- Lower half of a toy robot's battery controller, which is also its chassis. 20,000 a year, used indoors.
- Datum: middle of the underside, x lengthwise, z up.
- Cover: 111.8 x 71.8 mm, joint at z 24. Four 2.2 mm screws rise into it at (±14.6, ±22).
- Brick feet: studs 4.88 x 1.8 mm at x ±44 and ±52, y -32 to 32 in steps of 8.
- Circuit board: 106.2 x 66.2 mm, underside at z 22.4, with 1.8 mm locating holes at x ±23 and ±41, y ±31.
- Eight jacks under it, 12.2 wide, 13 high, 16.5 long; mouths at x ±53.2, y ±8 and ±24.
- Four AA cells, 49.2 to 50.5 mm long, along y in alternating directions; pitch 14.6, axes at z 9.4. Contacts are 0.25 mm strip, sprung at the minus end and soldered to the board.
- Door: 64.4 mm wide, y -33 to 35.6, hooked at x ±16, M2 screw at y 32.3.
- Loads: 100 N down near one end; plugs pushed in.

The shell must take presses and plug thrust, so it is tough PC, injection moulded. It parts at the joint, with a slide at each end for the four jack windows.

The outer wall is 2.45 mm thick. A tongue 1.2 mm high locates the cover. Sockets 2.1 mm deep under both ends grip the feet and leave the middle free for the door.

The cell bay is 59 x 55.5 mm. At each minus end, two ribs stop the cell about 0.3 mm beyond the longest standard length, so it can't flatten the spring. At each plus end, two shoulders 6 mm apart stand about 0.4 mm proud of the contact: a plus nub passes, but a reversed cell's flat end doesn't touch. Posts and ribs on the bay's roof hold the contacts upright for soldering.

Cross ribs behind and under the jacks take the push of the plugs. Eight 1.5 mm pegs locate the board. The four at x ±41 each have a flat on the inner side, 0.55 mm from the axis: fully round, they would overhang the drafted ends of their ribs by 0.16 mm, an undercut that the mould can't release. The door's screw turns in a knurled brass insert, pushed hot into a boss; pressed in cold, it could crack the PC.

The model, in FreeCAD:

```python
"""Controller shell."""

import math
import FreeCAD as App
import Part
from FreeCAD import Vector

DRAFT, CHAMFER = 0.5, 0.3
GRIP = 0.04
PITCH = 8
PLAY = 0.2
BRICK_WALL = 1.5
TUBE_D = 6.5
TUBE_BORE = 4.4
SOCKET_H = 2.1
JACK_L = 16.5
JACK_H = 13
JACK_WINDOW_W, JACK_WINDOW_H = 10.4, 11.6
BOARD_T = 1.6
CASE_NX = 14
CASE_NY = 9
CASE_SEAM = 24
CASE_R = 4
CASE_L, CASE_W = CASE_NX * PITCH - PLAY, CASE_NY * PITCH - PLAY
CASE_WALL, CASE_ROOF, TONGUE_T, TONGUE_H = 2.45, 1.8, 1.05, 1.2
CASE_FLOOR = SOCKET_H + CASE_ROOF
END_COLUMNS = 3
MAIN_Z = CASE_SEAM - BOARD_T
PORT_X, PORT_YS, PORT_Z = 53.2, [(k - 1.5) * 2 * PITCH for k in range(4)], MAIN_Z - JACK_H / 2
BOARD_PEGS = [(s * x, sy * 31) for x in (23, 41) for s in (-1, 1) for sy in (-1, 1)]
BOARD_PEG_D = 1.5
BOARD_PEG_L = 3.2
BOARD_PEG_FLAT = 0.55  # from the axis of each outer peg
CELL_PITCH = 14.6
CELLS = [((k - 1.5) * CELL_PITCH, -(-1) ** k) for k in range(4)]  # each cell's x, and the way along y that its plus end points
BAY_W, BAY_L, BAY_TOP, BAY_WALL, RIB_W = 59, 55.5, 16.8, 1.6, 1.2
BAY_ROOF, BAY_END = BAY_TOP + BAY_WALL, 27.6  # the end walls, where the contacts lie on them
CELL_ROOM, NUB_SLOT, NUB_GUARD, SIGN_Y, SIGN_L = 50.75, 6, 0.5, 15, 5
CASE_SCREWS = [(sx * CELL_PITCH, sy * 22) for sx in (-1, 1) for sy in (-1, 1)]
CASE_SCREW_HOLE = 2.5
CASE_BOSS_D = 5
DOOR_W, DOOR_BACK, DOOR_TAB_W, DOOR_TAB_L, DOOR_TAB_H = 64.4, 35.6, 12.4, 6.6, 5.8
DOOR_FRONT = -33
DOOR_SCREW_Y = DOOR_BACK - DOOR_TAB_L / 2
LUG_X, LUG_W, LUG_L, LUG_T = 16, 8, 2, 1
INSERT_D = 3
INSERT_L = 4
CONTACT_T = 0.25
CONTACT_W = 8
CONTACT_ROOT = MAIN_Z - BAY_ROOF
CONTACT_PLAY = 0.05
CONTACT_SLOT = 7
ORIGIN = [(0, 0)]


def span(studs):
    return studs * PITCH - PLAY


def grid(nx, ny, x=0, y=0):
    return [(x + (i - (nx - 1) / 2) * PITCH, y + (j - (ny - 1) / 2) * PITCH) for i in range(nx) for j in range(ny)]


def stand(shape, z, height, at):
    if height < 0:
        shape = shape.rotated(Vector(0, 0, 0), Vector(1, 0, 0), 180)
    return [shape.translated(Vector(x, y, z)) for x, y in at]


def outline(length, width, radius, z):
    """A centred rectangle at height z, with rounded corners if it has a radius."""
    x, y = length / 2, width / 2
    if not radius:
        return Part.makePolygon([Vector(x, -y, z), Vector(x, y, z), Vector(-x, y, z), Vector(-x, -y, z), Vector(x, -y, z)])
    a, b = x - radius, y - radius
    up = Vector(0, 0, 1)
    return Part.Wire([
        Part.makeLine(Vector(x, -b, z), Vector(x, b, z)),
        Part.makeCircle(radius, Vector(a, b, z), up, 0, 90),
        Part.makeLine(Vector(a, y, z), Vector(-a, y, z)),
        Part.makeCircle(radius, Vector(-a, b, z), up, 90, 180),
        Part.makeLine(Vector(-x, b, z), Vector(-x, -b, z)),
        Part.makeCircle(radius, Vector(-a, -b, z), up, 180, 270),
        Part.makeLine(Vector(-a, -y, z), Vector(a, -y, z)),
        Part.makeCircle(radius, Vector(a, -b, z), up, 270, 360),
    ])


def slab(length, width, z, height, at=ORIGIN, radius=0, draft=DRAFT, nose=0):
    """Rectangular pads or pockets that start at z and narrow by the draft, upward or (negative height) downward; nose chamfers the free end."""
    h = abs(height)
    d = h * math.tan(math.radians(draft))
    end = outline(length - 2 * d, width - 2 * d, radius - d if radius else 0, h)
    pad = Part.makeLoft([outline(length, width, radius, 0), end], True, True)
    if nose:
        pad = pad.makeChamfer(nose, top_edges(pad, h))
    return stand(pad, z, height, at)


def peg(d, z, height, at=ORIGIN, draft=DRAFT, nose=0):
    """Round bosses or holes, drawn like slab; with a negative draft they widen."""
    h = abs(height)
    if draft:
        boss = Part.makeCone(d / 2, d / 2 - h * math.tan(math.radians(draft)), h)
    else:
        boss = Part.makeCylinder(d / 2, h)
    if nose:
        boss = boss.makeChamfer(nose, top_edges(boss, h))
    return stand(boss, z, height, at)


def lead_in(d, z, way, at=ORIGIN, size=CHAMFER):
    """The chamfered mouth of holes that run from z upward (way 1) or downward (-1)."""
    return peg(d + 2 * size, z, way * (size + 0.1), at, 45)


def top_edges(shape, top):
    return [e for e in shape.Edges if e.CenterOfMass.z > top - 0.01]


def sockets(body, nx, ny, depth, x=0, radius=0):
    """The underside of a brick: each stud is gripped between the walls and the tubes."""
    body = body.cut(slab(span(nx) - 2 * BRICK_WALL, span(ny) - 2 * BRICK_WALL, 0, depth, [(x, 0)], radius))
    body = body.fuse(peg(TUBE_D, 0, depth, grid(nx - 1, ny - 1, x), -DRAFT))
    return body.cut(peg(TUBE_BORE, 0, depth, grid(nx - 1, ny - 1, x)))


DOOR_WAY = DOOR_FRONT - PLAY
DOOR_LUGS, DOOR_SCREW = [(s * LUG_X, DOOR_WAY + LUG_L / 2) for s in (-1, 1)], [(0, DOOR_SCREW_Y)]


def cell_ends(poles, inset, across=(0,)):
    """Spots at the cells' plus (1) or minus (-1) ends, inset from the bay's wall."""
    return [(x + a, pole * way * (BAY_END - inset)) for pole in poles for x, way in CELLS for a in across]


def shell_room():
    rim = CASE_SEAM + TONGUE_H
    return slab(CASE_L - 2 * CASE_WALL, CASE_W - 2 * CASE_WALL, rim, CASE_FLOOR - rim, radius=CASE_R - CASE_WALL)


def jack_windows(side):
    depth = CASE_WALL + 0.5
    x = CASE_L / 2 - depth if side > 0 else -CASE_L / 2
    return [Part.makeBox(depth, JACK_WINDOW_W, JACK_WINDOW_H, Vector(x, y - JACK_WINDOW_W / 2, PORT_Z - JACK_WINDOW_H / 2))
            for y in PORT_YS]


def board_pegs():
    """The pegs that locate the board; a flat keeps each outer one within the drafted inner end of its rib."""
    pegs = []
    for x, y in BOARD_PEGS:
        pin = peg(BOARD_PEG_D, MAIN_Z - 0.5, BOARD_PEG_L + 0.5, [(x, y)], nose=0.4)[0]
        if abs(x) > BAY_W / 2:
            flat = [(x, y - math.copysign(BOARD_PEG_FLAT + 0.5, y))]
            pin = pin.cut(slab(2, 1, MAIN_Z - 0.5, BOARD_PEG_L + 0.5, flat, draft=-DRAFT))
        pegs.append(pin)
    return pegs


def battery_bay(body):
    """The bay's room from below, with all that holds the cells and their contacts."""
    stop, guard, slot = 2 * BAY_END - CONTACT_T - CELL_ROOM, CONTACT_T + NUB_GUARD, CONTACT_W + 0.6
    beside = lambda gap: [s * (gap + RIB_W) / 2 for s in (-1, 1)]
    body = body.cut(slab(BAY_W, BAY_L, 0, BAY_TOP, radius=0.8))
    body = body.fuse(slab(RIB_W, 32, BAY_TOP, -4, [(k * CELL_PITCH, 0) for k in (-1, 0, 1)]))
    # at the minus end two ribs stop the cell before the spring yields; at the plus end two shoulders let only the nub reach the contact
    body = body.fuse(slab(RIB_W, stop + 1, BAY_TOP, -12, cell_ends([-1], (stop - 1) / 2, beside(slot)), nose=CHAMFER))
    body = body.fuse(slab(RIB_W, guard + 1, BAY_TOP, -12, cell_ends([1], (guard - 1) / 2, beside(NUB_SLOT)), nose=CHAMFER))
    body = body.cut(slab(slot, CONTACT_SLOT, BAY_TOP, BAY_WALL, cell_ends([-1], CONTACT_SLOT / 2), draft=0))
    body = body.cut(slab(NUB_SLOT, 2, BAY_TOP, BAY_WALL, cell_ends([1], 1), draft=0))
    # each contact's root stands on the roof, between a post behind it and two ribs in front
    body = body.fuse(slab(NUB_SLOT, RIB_W, BAY_ROOF, CONTACT_ROOT - 0.2, cell_ends([-1, 1], -RIB_W / 2), nose=CHAMFER))
    body = body.fuse(slab(RIB_W, 1.6, BAY_ROOF, CONTACT_ROOT - 0.2, cell_ends([-1, 1], CONTACT_T + CONTACT_PLAY + 0.8, beside(slot)), nose=CHAMFER))
    # plus and minus signs
    body = body.cut(slab(SIGN_L, RIB_W, BAY_TOP, 0.3, cell_ends([-1, 1], BAY_END - SIGN_Y), draft=0))
    return body.cut(slab(RIB_W, SIGN_L, BAY_TOP, 0.3, cell_ends([1], BAY_END - SIGN_Y), draft=0))


socket_x, tab_y = (CASE_NX - END_COLUMNS) * PITCH / 2, DOOR_BACK - DOOR_TAB_L - PLAY
shell = slab(CASE_L, CASE_W, CASE_SEAM, -CASE_SEAM, radius=CASE_R)[0]
shell = shell.makeFillet(0.5, [e for e in shell.Edges if e.CenterOfMass.z < 0.01])
inset = CASE_WALL - TONGUE_T
shell = shell.fuse(slab(CASE_L - 2 * inset, CASE_W - 2 * inset, CASE_SEAM, TONGUE_H, radius=CASE_R - inset, nose=CHAMFER))
shell = shell.cut(shell_room())
for side in (-1, 1):
    shell = sockets(shell, END_COLUMNS, CASE_NY, SOCKET_H, side * socket_x, 2.3)
shell = shell.fuse(slab(BAY_W + 2 * BAY_WALL, BAY_L + 2 * BAY_WALL, CASE_FLOOR, BAY_ROOF - CASE_FLOOR, radius=BAY_WALL + 0.5))
shell = shell.fuse(slab(DOOR_TAB_W + 2 * (PLAY + BAY_WALL), DOOR_TAB_L, CASE_FLOOR, DOOR_TAB_H + BAY_WALL - CASE_FLOOR, [(0, DOOR_SCREW_Y - 1)]))
shell = shell.fuse(peg(2 * INSERT_D + 0.6, DOOR_TAB_H, INSERT_L + 0.5, DOOR_SCREW))
shell = battery_bay(shell)
shell = shell.fuse(peg(CASE_BOSS_D + 0.6, BAY_ROOF, MAIN_Z - BAY_ROOF, CASE_SCREWS))
shell = shell.cut(peg(CASE_SCREW_HOLE, BAY_TOP, MAIN_Z - BAY_TOP, CASE_SCREWS, -DRAFT))
# door way and the notch for the door's tab, both open to the rear
shell = shell.cut(slab(DOOR_W + 2 * PLAY, CASE_W, 0, SOCKET_H, [(0, DOOR_WAY + CASE_W / 2)], draft=0))
shell = shell.cut(slab(DOOR_TAB_W + 2 * PLAY, 2 * DOOR_TAB_L, SOCKET_H, DOOR_TAB_H - SOCKET_H, [(0, tab_y + DOOR_TAB_L)]))
# the door swings on two lugs at the front, its edge rising into a relief
shell = shell.cut(slab(DOOR_W + 2 * PLAY, LUG_L + 0.6, SOCKET_H, 0.4, [(0, DOOR_WAY + LUG_L / 2 + 0.3)], draft=0))
shell = shell.fuse(slab(LUG_W, LUG_L, 0, LUG_T, DOOR_LUGS, draft=0))
shell = shell.cut(slab(LUG_W, LUG_L, SOCKET_H, CASE_ROOF, DOOR_LUGS, draft=0))
shell = shell.cut(peg(INSERT_D - GRIP, DOOR_TAB_H, INSERT_L + 0.5, DOOR_SCREW, 0))
shell = shell.cut(lead_in(INSERT_D - GRIP, DOOR_TAB_H, 1, DOOR_SCREW))
# ribs that carry the jacks and take the push of the plugs
shell = shell.fuse(slab(RIB_W, CASE_W - CASE_WALL, CASE_FLOOR, MAIN_Z - JACK_H - CASE_FLOOR, [(s * (PORT_X - JACK_L / 2), 0) for s in (-1, 1)]))
shell = shell.fuse(slab(1.4, CASE_W - CASE_WALL, CASE_FLOOR, PORT_Z - CASE_FLOOR, [(s * (PORT_X - JACK_L - 0.8), 0) for s in (-1, 1)]))
# ribs on the long walls, the inner four tied to the bay, carry the board, and their pegs locate it
shell = shell.fuse(slab(BOARD_PEG_D + 0.4, 3.6, CASE_FLOOR, MAIN_Z - CASE_FLOOR, [(x, y + math.copysign(1.05, y)) for x, y in BOARD_PEGS]))
shell = shell.fuse(slab(BOARD_PEG_D + 0.4, 2.4, CASE_FLOOR, MAIN_Z - 0.2 - CASE_FLOOR, [(x, y - math.copysign(1.6, y)) for x, y in BOARD_PEGS if abs(x) < BAY_W / 2]))
shell = shell.fuse(board_pegs())
for side in (-1, 1):
    shell = shell.cut(jack_windows(side))

result = shell.removeSplitter()
Part.show(result)
```
